This part turns air pressure into pull on a gripper's wedge. It runs in a 96 mm hard-anodised bore, over a 14.5 mm stroke, at up to 8 bar from either side.

Datum: the end of the wedge's stem, z = 0, positive toward the jaws. The stem is 21.93 mm in diameter, has an M8 thread in its end, and is itself guided elsewhere. The two sides must not leak into each other.

At the forward stop a 32 mm boss with a 22 mm bore meets the part at z = 3.5, and the cylinder's roof is at z = 11.5. At the rear stop a flat flange meets it at z = −2.5. That flange has a 50 mm dish, 4.5 mm deep with a 45° flank. In this position the true bore begins only at z = 4.1, and the seal must stay ahead of that.

Make 400 a year. The air may be dry or oiled.

Pull at 8 bar is about 5.5 kN, modest for a part this thick, so 6061-T6 serves. It is turned from bar, with rim, seal groove and stem seat in one chucking to keep them concentric.

The stem does the guiding, so the rim is 95.6 mm and only its X-ring touches the bore. The groove starts at z = 4.6, just inside the true bore at the rear stop. Its floor of 89.7 mm squeezes a 3.53 mm ring by 11 %.

A 34 mm cup takes the boss and lands on it, which saves length. The stem sits 3.5 mm deep in a 22 mm seat, and a countersunk M8 screw holds it. A milled groove under the stem's end takes a 14 x 1.5 O-ring, because air would otherwise pass along the screw. The 40 mm hub drops into the flange's dish.

CAD program (FreeCAD, mm):

```python
"""Piston disc.

Z = 0 is the hub's face, 6.5 mm behind the stem's end, and z runs toward the jaws.
Only BOSS_Z, SPIGOT_TOP and DISC_Z count from the gripper's mounting face, with the disc at its forward stop.
"""

import FreeCAD as App
import Part
from FreeCAD import Vector

PISTON_STROKE = 14.5
EDGE = 0.5  # chamfer of outer edges and mouths
BORE_D = 96
STEM_BORE_D, BOSS_D, BOSS_Z = 22, 32, 31  # H7 bore that guides the wedge, through the roof and a boss under it
SPIGOT_TOP = 10.5
HEAD_SUNK = 0.3
DISC_D, RIM_FROM, RIM_TO = BORE_D - 0.4, 9.5, 17  # the stem holds the rim within 0.14 of the bore's axis, so only the X-ring touches
DISC_GROOVE_D = 89.7
DISC_GROOVE_W = 4.3
DISC_GROOVE_Z = (RIM_FROM + RIM_TO - DISC_GROOVE_W) / 2
DISC_HUB_D, LANDING_D, LANDING_Z = 40, 62, 4  # the ring round the hub lands on the flange
DISC_Z = SPIGOT_TOP + PISTON_STROKE - LANDING_Z
CUP_D, CUP_Z = BOSS_D + 2, BOSS_Z - DISC_Z  # the cup's floor lands on the boss
STEM_SEAT_Z = CUP_Z - 3.5
O_RING_D = 14
O_GROOVE_W = 2
O_GROOVE_DEPTH = 1.15
PISTON_SCREW = 8
PISTON_HOLE_D = 8.4
SUNK_HEAD_D = {4: 8.96, 5: 11.2, 8: 17.92}
PISTON_SINK_D = SUNK_HEAD_D[PISTON_SCREW] + 2 * HEAD_SUNK


def turned(profile):
    """A solid of revolution about z from its (radius, z) corners."""
    points = [Vector(r, 0, z) for r, z in profile]
    face = Part.Face(Part.makePolygon(points + points[:1]))
    return face.revolve(Vector(0, 0, 0), Vector(0, 0, 1), 360)


outer, groove, hub, landing = DISC_D / 2, DISC_GROOVE_D / 2, DISC_HUB_D / 2, LANDING_D / 2
cup, pilot, hole, sink = CUP_D / 2, STEM_BORE_D / 2, PISTON_HOLE_D / 2, PISTON_SINK_D / 2
low, high = DISC_GROOVE_Z, DISC_GROOVE_Z + DISC_GROOVE_W

# Hub, landing ring, rim with its groove, cup for the body's boss, and the stem's seat
disc = turned([
    (sink, 0), (hub, 0), (hub + LANDING_Z, LANDING_Z), (landing, LANDING_Z), (landing + RIM_FROM - LANDING_Z, RIM_FROM),
    (outer - EDGE, RIM_FROM), (outer, RIM_FROM + EDGE), (outer, low), (groove, low), (groove, high), (outer, high),
    (outer, RIM_TO - EDGE), (outer - EDGE, RIM_TO), (cup + EDGE, RIM_TO), (cup, RIM_TO - EDGE), (cup, CUP_Z + EDGE), (cup - EDGE, CUP_Z),
    (pilot + EDGE, CUP_Z), (pilot, CUP_Z - EDGE), (pilot, STEM_SEAT_Z), (hole, STEM_SEAT_Z), (hole, sink - hole)])

# Groove for the O-ring
groove_floor = Vector(0, 0, STEM_SEAT_Z - O_GROOVE_DEPTH)
o_groove = Part.makeCylinder(O_RING_D / 2 + O_GROOVE_W, O_GROOVE_DEPTH, groove_floor).cut(
    Part.makeCylinder(O_RING_D / 2, O_GROOVE_DEPTH, groove_floor))
disc = disc.cut(o_groove)

result = disc
Part.show(result)
```
